Water must be kept out between a diver's neck, 37 to 45 cm round, and a rigid ring that carries his helmet. The part is pulled on over the head. The ring's bore is 243 mm, narrowed by a ledge to 233 mm in the lowest 4 mm. Outside, from its underside up, it has a 273 mm foot to 4 mm, a 250 mm web to 18 mm and a 265 mm flange to 21 mm. An O-ring with 11 mm cord and 255 mm inside diameter traps the part against the web, in a 274 mm bore that leaves it about 9 mm of room. A sponge seal presses on the part over the flange. It is used in sea water to 50 m, and 200 are wanted each year.

One skin has to seal on the neck and under both seals of the ring, and stretch over a head. Foam neoprene does that. It is press-moulded in one piece with an even wall of 2.9 mm, thin enough to strip off the mould's core.

The outer edge copies the ring: up the 250 mm web, round the flange and in over its top. On the web it measures 255.8 mm outside, so the 255 mm O-ring sits on it firmly without much stretch. Inside, a cone leads from 216 mm to a fold, and a 40 mm cuff turns back down to lie along the neck.

The cuff's end is 110 mm across, 346 mm round. It stretches 7% on the smallest neck and 30% on the largest. It widens by 3° a side toward the fold, which helps it off the core.

Closed-cell foam thins with depth, so the seals' squeeze at 50 m must be tested.

The model, in FreeCAD:

```python
"""Neck dam."""

from math import radians, tan
import FreeCAD as App
import Part
from FreeCAD import Vector

DRAFT = 1.5
INSERT_WEB = 250
INSERT_TOP = 265
INSERT_H = 21
INSERT_FLANGE = 3
FOOT_T = 4
DAM_T, DAM_CUFF, CUFF_L, DAM_BRIM, DAM_FOLD = 2.9, 110, 40, 216, 5  # foam neoprene, thin enough to strip off its core


def dam_line():
    """The middle of the dam's wall: up the insert's channel, round its top flange, in to the fold and down the cuff. Worn, the fold rolls out below the ring."""
    web, rim, top, under = (INSERT_WEB + DAM_T) / 2, (INSERT_TOP + DAM_T) / 2, INSERT_H + DAM_T / 2, INSERT_H - INSERT_FLANGE - DAM_T / 2
    cuff = (DAM_CUFF + DAM_T) / 2
    throat = cuff + CUFF_L * tan(radians(2 * DRAFT))
    return [(web, FOOT_T + 1), (web, under), (rim, under), (rim, top), (DAM_BRIM / 2, top), (throat + DAM_FOLD, CUFF_L + DAM_FOLD), (throat, CUFF_L), (cuff, 0)]


line = Part.makePolygon([Vector(x, 0, z) for x, z in dam_line()])
outline = line.makeOffset2D(DAM_T / 2, join=2)  # mitred corners, round ends
dam = Part.Face(outline.Wires[0]).revolve(Vector(0, 0, 0), Vector(0, 0, 1), 360)

result = dam
Part.show(result)
```
